- Joins a vertical linear module to the carriage of a horizontal beam.
- Datum: the vertical module's lower end and centre line; heights upward.
- Vertical module, in front: 56 mm wide, M4 threads at heights 46, 115, 190 and 230, ±21.5 across; 3 mm dowels at height 70, -21.5 and height 160, +21.5.
- Carriage, behind: M6 threads at heights 34.5 and 148.5, ±40; 5 mm dowels at height 148.5, -20 and height 34.5, +20. The beam spans heights 24 to 159.
- Cable bracket block, behind: heights 244 to 280, M4 threads at height 254, ±14. A 5 mm plate lies on top of it.
- The module must come off the beam with this part attached.
- Tilting load about 20 N m from payload and acceleration.
- 200 a year.

Three neighbours meet on two faces of one plate, so I mill it from 6061-T6, 16 mm thick.

Its outline follows them. Between heights 24 and 159 it is 104 mm wide to reach the carriage screws; elsewhere it is 56 mm, like the module. It ends at 285 mm, level with the top of the cable bracket's plate.

The M6 screws go in from the front. Their counterbores start 6.5 mm outside the module's side, so a key reaches them with the module in place. The module's own M4 screws come from behind, sunk 7 mm, which leaves 9 mm under their heads.

Strength is ample: 20 N m on the narrow part, less two 7.5 mm counterbores, gives about 11 MPa.

Each dowel pair gets one round hole and one slot pointing at it. They square the vertical module to the beam without needing an exact distance between pins.

The model, in OpenSCAD:

```openscad
/*
Adapter. Joins the beam's carriage and the vertical module.

Drawn lying down: x is the height above the module's lower end, y runs across from its centre line, and z = 0 is the front face, against the module.
*/

$fn = 96;
eps = 0.01;

ZP = 1;
ZN = -1;
BOTH = [-1, 1];
CLEARANCE = [[2, 2.4], [3, 3.4], [4, 4.5], [5, 5.5], [6, 6.6]];
COUNTERBORE = [[3, 6], [4, 7.5], [5, 9.5], [6, 11]];
DOWEL_SLOT = 1;  // one seat of each pair of dowels is a slot, this much longer than wide
MILL_CORNER = 5.5;
X_HEIGHT = 80;
HALF = 67.5;
SADDLE_TOP = 22;
// the carriage's M6 holes and dowels
TABLE_X = 40;
TABLE_Y = 57;
TABLE_DOWEL_X = 20;
BRACKET_THICK = 15;
BEAM_GAP = 1;
Z_HALF = 28;
Z_FIXING_X = [46, 115, 190, 230];
Z_FIXING_Y = 21.5;
Z_DOWEL_X = [70, 160];
ADAPTER_THICK = 16;
ADAPTER_HALF = 52;
ADAPTER_LENGTH = 285;
ADAPTER_CORNER = 3;
CARRIER_THICK = 5;
RISER = [22, 36];
Z_BOTTOM = 94;
BEAM_Z = X_HEIGHT + SADDLE_TOP + BRACKET_THICK + BEAM_GAP + HALF;

middle = BEAM_Z - Z_BOTTOM;

// All combinations.
function grid(xs, ys, z) = [for (x = xs, y = ys) [x, y, z]];

function pair(offset, middle = 0) = [middle - offset, middle + offset];

function z_dowels(z) = [for (i = [0, 1]) [Z_DOWEL_X[i], BOTH[i] * Z_FIXING_Y, z]];

function riser_screws(z) =
    grid([ADAPTER_LENGTH - CARRIER_THICK - RISER[1] + 10], pair(14), z);

function adapter_screws(z) = grid(pair(TABLE_Y, middle), pair(TABLE_X), z);

function adapter_dowels() =
    [for (s = BOTH) [middle - s * TABLE_Y, s * TABLE_DOWEL_X, -ADAPTER_THICK]];

// A cutter that sinks into the face that looks up (ZP) or down (ZN).
module bore(way, d, depth) {
    translate([0, 0, way == ZP ? -depth : -eps])
        cylinder(d = d, h = depth + eps);
}

module drill(points, way, d, depth) {
    for (p = points)
        translate(p)
            bore(way, d, depth);
}

module ream(points, way, d, depth) {
    drill(points, way, d, depth);
    drill(points, way, round(d) - 0.2, depth + 1);
}

// Seats for a pair of dowels: a reamed hole locates, and a slot that points at it takes up the error in their distance
module hole_and_slot(points, way, d, depth) {
    slot = points[0];
    hole = points[1];
    ream([hole], way, d, depth);
    translate(slot)
        rotate([0, 0, atan2(hole[1] - slot[1], hole[0] - slot[0])])
            hull()
                for (s = BOTH)
                    translate([s * DOWEL_SLOT / 2, 0, 0])
                        bore(way, d, depth);
}

module counterbore(points, way, m, depth, sunk) {
    drill(points, way, lookup(m, CLEARANCE), depth + eps);
    drill(points, way, lookup(m, COUNTERBORE), sunk);
}

module outline() {
    offset(r = -MILL_CORNER) offset(delta = MILL_CORNER)
        union() {
            translate([0, -Z_HALF])
                square([ADAPTER_LENGTH, 2 * Z_HALF]);
            translate([middle, 0])
                offset(r = ADAPTER_CORNER) offset(delta = -ADAPTER_CORNER)
                    square([2 * HALF, 2 * ADAPTER_HALF], center = true);
        }
}

module adapter() {
    difference() {
        translate([0, 0, -ADAPTER_THICK])
            linear_extrude(height = ADAPTER_THICK)
                outline();
        counterbore(adapter_screws(0), ZP, 6, ADAPTER_THICK, 6.5);
        counterbore(grid(Z_FIXING_X, pair(Z_FIXING_Y), -ADAPTER_THICK), ZN, 4, ADAPTER_THICK, 7);
        counterbore(riser_screws(0), ZP, 4, ADAPTER_THICK, 7);
        hole_and_slot(adapter_dowels(), ZN, 5, 6);
        hole_and_slot(z_dowels(0), ZP, 3, 5);
    }
}

adapter();
```
